Three live blades of an ion-wind thruster have to be joined, electrically and mechanically, on a flying robot that weighs 67 mg. 80 of these parts are needed a year.

Datum: the middle one of three upright pins, at its root; x runs along the row.
- The pins stand at x = -1.5, 0 and 1.5 mm. Each is 0.4 mm tall, 0.025 mm thick in x, and 0.25 mm wide in y, tapering to 0.2. Fillets of 0.045 mm flank the root.
- A pin may stand 0.09 mm off its place either way. Silver epoxy fills what is left.
- The part rests on the blades' edges at the pins' roots.
- A supply wire, 0.03 mm thick, lies on top beside the middle pin, 0.4 mm along -y.
- It carries 0.12 mA at 2,150 V, in air with ozone and some nitric acid.
- It is lowered from above with a vacuum wand.
- The next thruster's pins stand 5.2 mm away in +y; stay within 1.3 mm of the row on that side.
- At most 0.5 mg.

At 0.12 mA the section hardly matters, so weight and handling decide. A flat strip of 0.025 mm titanium foil bears the ozone and acid without a coating. It weighs 3.6 mm² x 0.025 x 4.5 = 0.4 mg. A micro-laser cuts it, as the slots are too fine for a beam that melts.

The strip is 4.0 x 0.85 mm. That covers the three pins with metal beyond the outer ones, and half its width, 0.425 mm, just reaches past the 0.4 mm of wire.

Each slot is 0.44 mm long across the strip and 0.22 mm wide. Round a pin of 0.25 x 0.025 mm that leaves over 0.09 mm on every side, so all three pins enter at once even when they stand off their places. The root fillets clear the slot when the pins stand true.

Between two slots the strip has 1.28 x 0.85 mm of plain surface, enough for a small wand, but off the middle of its length. At the middle only 0.2 mm is left beyond the end of the slot. A round lobe, 0.9 mm across, widens that to 0.78 mm on the +y side, so that the wand can hold the strip at mid-length. It reaches 1.0 mm from the row.

The part in CadQuery (millimetres):

```python
"""Jumper. Ties the three blades of a thruster together and joins them electrically. The vacuum wand holds it by the lobe."""

import math
import cadquery as cq

FOIL = 0.025
BEAM_R = 0.045  # inside corners take the radius of the laser's beam
BLADES = 3
BLADE_PITCH = 1.5
JUMPER_L, JUMPER_W = 4.0, 0.85
LOBE_D, LOBE_AT = 0.9, 0.55
SLOT_L, SLOT_W = 0.44, 0.22  # it takes a pin that stands 0.09 off its place; silver epoxy fills it

# half the width of the lobe where it meets the strip
neck = math.sqrt((LOBE_D / 2) ** 2 - (LOBE_AT - JUMPER_W / 2) ** 2)

jumper = (
    cq.Workplane("XY")
    .moveTo(-JUMPER_L / 2, -JUMPER_W / 2)
    .lineTo(JUMPER_L / 2, -JUMPER_W / 2)
    .lineTo(JUMPER_L / 2, JUMPER_W / 2)
    .lineTo(neck, JUMPER_W / 2)
    .threePointArc((0, LOBE_AT + LOBE_D / 2), (-neck, JUMPER_W / 2))
    .lineTo(-JUMPER_L / 2, JUMPER_W / 2)
    .close()
    .extrude(FOIL)
)

# The corners at which the metal turns inward.
jumper = (
    jumper.edges("|Z")
    .edges(cq.selectors.BoxSelector((-LOBE_D, 0, 0), (LOBE_D, JUMPER_W, FOIL)))
    .fillet(BEAM_R)
)

slots = (
    cq.Workplane("XY")
    .rarray(BLADE_PITCH, 1, BLADES, 1)
    .slot2D(SLOT_L, SLOT_W, 90)
    .extrude(FOIL)
)

result = jumper.cut(slots)
```
